A rubber shaft seal keeps spray out of a spindle's bearings, and needs a running surface that it won't groove. The part goes on a soft 316L hub, 30 mm in diameter and 15 mm long from a 74 mm shoulder, which is the datum. The hub's end face is clamped against the next ring on the shaft and must stay free to bear on it. The seal has a 35 mm bore and two FKM lips with grease between them, which run 4 and 8 mm from the shoulder. Speed is up to 2,800 rpm, and some deionised water gets this far. At assembly the hub is pushed blind through the seal, this part leading.

At 2,800 rpm the lips rub at π × 0.035 × 2,800 / 60 = 5.1 m/s. 316L can't be hardened by heat treatment, so the running surface is a separate ring of 420 stainless, turned, hardened to about 55 HRC and ground. Plunge grinding leaves no spiral marks that would pump water under the lips.

The bore is 29.98 mm, a 0.02 mm press on the hub, put on with sealant. The hoop stress in the ring is then at most 200,000 × 0.02 / 30 = 133 MPa.

It is 14.5 mm long, half a millimetre short of the hub, so the hub alone takes the clamping. The first 11 mm are cylindrical and hold both lips. The last 3.5 mm taper to 32 mm, which opens the lips as the hub goes in.

CAD program (FreeCAD, mm):

```python
"""Wear sleeve. Hardened and plunge-ground. It is pressed on the drive plate's hub with sealant."""

import FreeCAD as App
import Part
from FreeCAD import Vector

EDGE = 0.5  # chamfer on turned edges
ROTOR_BACK_W, ROTOR_PLATE_T = -220, 10
DRIVE_W = ROTOR_BACK_W - ROTOR_PLATE_T
DRIVE_T = 11
HUB_D = 30
HUB_END_W = -260
WEAR_SLEEVE_D, WEAR_SLEEVE_BORE = 35, HUB_D - 0.02  # the lip seal runs on it
WEAR_LEAD_IN = (1.5, 4)  # it opens the seal's lips as the hub goes in: flare, and its start from the hub's end
COLLAR_H = 4
SLINGER_W = DRIVE_W - DRIVE_T - COLLAR_H
SEAT_SHORT = 0.5


def turned(profile):
    """A closed profile of (diameter, z), revolved about z."""
    points = [Vector(d / 2, 0, z) for d, z in profile]
    section = Part.Face(Part.makePolygon(points + points[:1]))
    return section.revolve(Vector(0, 0, 0), Vector(0, 0, 1), 360)


end, (flare, lead) = HUB_END_W - SLINGER_W, WEAR_LEAD_IN
sleeve = turned([
    (WEAR_SLEEVE_BORE + 2 * EDGE, 0),
    (WEAR_SLEEVE_D - 2 * EDGE, 0),
    (WEAR_SLEEVE_D, -EDGE),
    (WEAR_SLEEVE_D, end + lead),
    (WEAR_SLEEVE_D - 2 * flare, end + SEAT_SHORT),
    (WEAR_SLEEVE_BORE, end + SEAT_SHORT),
    (WEAR_SLEEVE_BORE, -EDGE),
])

result = sleeve
Part.show(result)
```
